In the front chuck of a tube cutter, a ring gear moves each jaw through a small shaft. This shaft takes the drive from the ring behind the faceplate to a toothed wheel in front, which pushes the jaw's rack. Yearly need: 400.

Depths are measured back from the front face of the keepers:

- Keeper: 0 to 8 mm, with a 12 mm bearing hole.
- Jaw wheel: 8.2 to 27.8 mm, 40 teeth of module 2, bore 20 mm with a keyway for a 6 mm key. Its pocket's floor lies at 28 mm.
- Bronze bush in the faceplate: 28 to 43 mm, bore 22 mm, outside 28 mm.
- Ring gear: 43.1 to 59.1 mm, 192 teeth of module 2, its centre 212 mm from the shaft.
- A second ring gear of the same size starts at 59.2 mm and turns independently. The shaft must not touch it.

The jaw pushes with 810 N. The shaft swings through about 150 degrees, greased weekly, among metal dust.

The centre distance fixes the teeth: 2 x 212 / 2 - 192 = 20. They are cut on the shaft itself, and their 14 mm width ends 1.1 mm short of the second ring.

From the teeth forward the shaft only gets thinner, so it enters the faceplate from behind and the wheel is pressed on from the front:

- a 30 mm collar, wider than the bush, which runs against the faceplate's back;
- a 22 mm journal in the bush;
- a 20 mm seat with a 6 mm key;
- a 12 mm pilot in the keeper, so that the wheel's side load is held at both ends.

Collar and wheel trap the shaft with 0.3 mm of end play, and no circlip is needed.

The torque is 810 x 0.040 = 32 N m. On the 16.5 mm left under the key seat this gives about 37 N/mm² in torsion.

It is turned from 42CrMo4 bar in one chucking, which keeps the steps in line, then hobbed. Nitriding hardens teeth and journals, and grinding finishes the fits.

The model, in CadQuery:

```python
"""Short pinion."""

import math
import cadquery as cq


def turned(x, y, angle):
    c, s = math.cos(math.radians(angle)), math.sin(math.radians(angle))
    return (x * c - y * s, x * s + y * c)


BACKLASH = {2: 0.1, 3: 0.025}  # off each tooth's thickness, by the module
KEYED_TIGHT = 0.02
RUNNING, SLIP = 0.05, 0.03  # off the shaft, in running and in locating fits
KEEPER_T = 8
FACE_BACK = -43
SLOT_FLOOR = -28
JAW_MODULE = 2
RING_T = 16
RING_Z = (-59.1, -75.2)
SMALL_TEETH = 20
WHEEL_SEAT_D = 20
JOURNAL_D = 22
PILOT_D = 12
JAW_KEY = (6, 6, 16)
JAW_KEY_SEAT, JAW_WHEEL_Z = WHEEL_SEAT_D / 2 - 3.5, (SLOT_FLOOR + 0.2, -KEEPER_T - 0.2)
PINION_STEPS = (
    (30, FACE_BACK - 0.1),
    (JOURNAL_D - SLIP, JAW_WHEEL_Z[0]),
    (WHEEL_SEAT_D + KEYED_TIGHT, -KEEPER_T - 0.5),
    (PILOT_D - RUNNING, -1),
)  # collar, f7 journal, wheel seat and pilot, each to its end
SMALL_Z = [(z + 1, z + RING_T - 1) for z in RING_Z]


def gear(module, teeth, z0, z1):
    """Involute teeth of 20 degrees, the first one on +x."""
    pitch = module * teeth / 2
    base, tip, root = pitch * math.cos(math.radians(20)), pitch + module, pitch - 1.25 * module
    middle = (base + tip) / 2

    def involute(r):
        angle = math.acos(min(base / r, 1))
        return math.tan(angle) - angle

    def point(r, tooth, side):
        half = (math.pi * module / 2 - BACKLASH[module]) / (2 * pitch) + involute(pitch) - involute(r)
        return turned(r, 0, 360 * tooth / teeth + side * math.degrees(half))

    outline = cq.Workplane("XY", origin=(0, 0, z0)).moveTo(*point(root, -1, 1))
    for k in range(teeth):
        outline = (
            outline.lineTo(*point(root, k, -1))
            .lineTo(*point(base, k, -1))
            .threePointArc(point(middle, k, -1), point(tip, k, -1))
            .lineTo(*point(tip, k, 1))
            .threePointArc(point(middle, k, 1), point(base, k, 1))
            .lineTo(*point(root, k, 1))
        )
    return outline.close().extrude(z1 - z0)


pair = 0
start, end = SMALL_Z[pair]

shaft = gear(JAW_MODULE, SMALL_TEETH, start, end)
for d, step_end in PINION_STEPS:
    shaft = shaft.union(cq.Workplane("XY", origin=(0, 0, start)).circle(d / 2).extrude(step_end - start))

# keyed shaft 20
keyway = (
    cq.Workplane("YZ", origin=(JAW_KEY_SEAT, 0, sum(JAW_WHEEL_Z) / 2))
    .slot2D(JAW_KEY[2], JAW_KEY[0], 90)
    .extrude(WHEEL_SEAT_D - JAW_KEY_SEAT)
)

result = shaft.cut(keyway)
```
